Behind the encoder of a servo motor, a removable lid closes the wiring cavity. Fitters take it off to reach the plugs.

Requirements, from the cavity's rim, on the axis:
- Cavity 116 mm across. An O-ring of 2 mm cord lies in a groove in the rim, between diameters 119 and 124.3 mm; the lid gives it a flat face.
- Four M4 threads in the rim at radius 66.5, at 45°.
- The body's outline is a 142 mm square with 23 mm corner recesses, R12 inside and R6 outside; the lid follows it.
- The encoder ends 5 mm inside the rim. Beside it, the cable tie round the plugs ends only 1 mm inside, up to 51 mm from the axis.
- Leads at 460 V run in the cavity, so the lid must be earthed. The rim and its threads are bare metal, and earthed.
- The motor may grow by no more than 10 mm here, and nothing should catch a sleeve or cloth.
- Hosed down, IP65. 500 a year.

A flat lid is enough, since the groove is already in the rim. I mill it on both sides from 6061 plate, to the body's outline, and anodise it black, with the joint face and the countersinks masked. These stay bare and earth the lid to the body.

It is 5 mm thick. That takes the full head of a countersunk M4, so the outside stays smooth. The screws lie outside the O-ring, so their holes need no seal. Their 9.1 mm countersinks keep about 1.5 mm of metal to the broken edge of the recessed corners.

A spigot 115.8 mm across and 1.5 mm high drops into the cavity with 0.1 mm all round. It centres the lid while the screws are started. Inside it a 109 mm pocket goes 1.5 mm into the plate, which leaves 3.5 mm of wall and 2.5 mm of air behind the cable tie. A solid spigot would press 0.5 mm into the tie.

The part in FreeCAD (millimetres):

```python
"""End cover."""

import math
import FreeCAD as App
import Part
from FreeCAD import Vector

CLEARANCE = {3: 3.4, 4: 4.5, 5: 5.5, 6: 6.6}
LEAD_IN = 0.5
EDGE_BREAK = 0.3
FRAME = 142
RECESS, RECESS_R, LOBE_R = 23, 12, 6  # the four corner recesses, which leave room for the mounting bolts
COVER_T = 5
COVER_SPIGOT_L, COVER_SPIGOT_D, COVER_POCKET_D, COVER_POCKET = 1.5, 115.8, 109, 1.5
COVER_SCREW_R = 66.5
COVER_SCREW = 4
COVER_SINK = 9.1


def polar(r, angle):
    return r * math.cos(math.radians(angle)), r * math.sin(math.radians(angle))


def circle_of(r, angles):
    return [polar(r, a) for a in angles]


COVER_SCREWS = circle_of(COVER_SCREW_R, range(45, 360, 90))


def upright_edges(shape):
    return [e for e in shape.Edges if e.BoundBox.ZLength > COVER_T / 2]


def reach(edge):
    return max(abs(edge.CenterOfMass.x), abs(edge.CenterOfMass.y))


def body(thickness):
    half, arm = FRAME / 2, FRAME / 2 - RECESS
    wide = Part.makeBox(2 * half, 2 * arm, thickness, Vector(-half, -arm, -thickness))
    tall = Part.makeBox(2 * arm, 2 * half, thickness, Vector(-arm, -half, -thickness))
    cross = wide.fuse(tall).removeSplitter()
    cross = cross.makeFillet(RECESS_R, [e for e in upright_edges(cross) if reach(e) < half - 1])
    return cross.makeFillet(LOBE_R, [e for e in upright_edges(cross) if reach(e) > half - 0.01])


cover = body(COVER_T)
cover = cover.makeChamfer(EDGE_BREAK, [e for e in cover.Edges if e.BoundBox.ZLength < 0.01])

spigot = Part.makeCylinder(COVER_SPIGOT_D / 2, COVER_SPIGOT_L)
spigot = spigot.makeChamfer(LEAD_IN, [e for e in spigot.Edges if e.CenterOfMass.z > COVER_SPIGOT_L - 0.01])
cover = cover.fuse(spigot).removeSplitter()

pocket = Part.makeCylinder(COVER_POCKET_D / 2, COVER_POCKET + COVER_SPIGOT_L, Vector(0, 0, -COVER_POCKET))
cover = cover.cut(pocket)

for x, y in COVER_SCREWS:
    at = Vector(x, y, -COVER_T)
    hole = Part.makeCylinder(CLEARANCE[COVER_SCREW] / 2, COVER_T + COVER_SPIGOT_L, at)
    sink = Part.makeCone(COVER_SINK / 2, 0, COVER_SINK / 2, at)
    cover = cover.cut(hole.fuse(sink))

result = cover.removeSplitter()
Part.show(result)
```
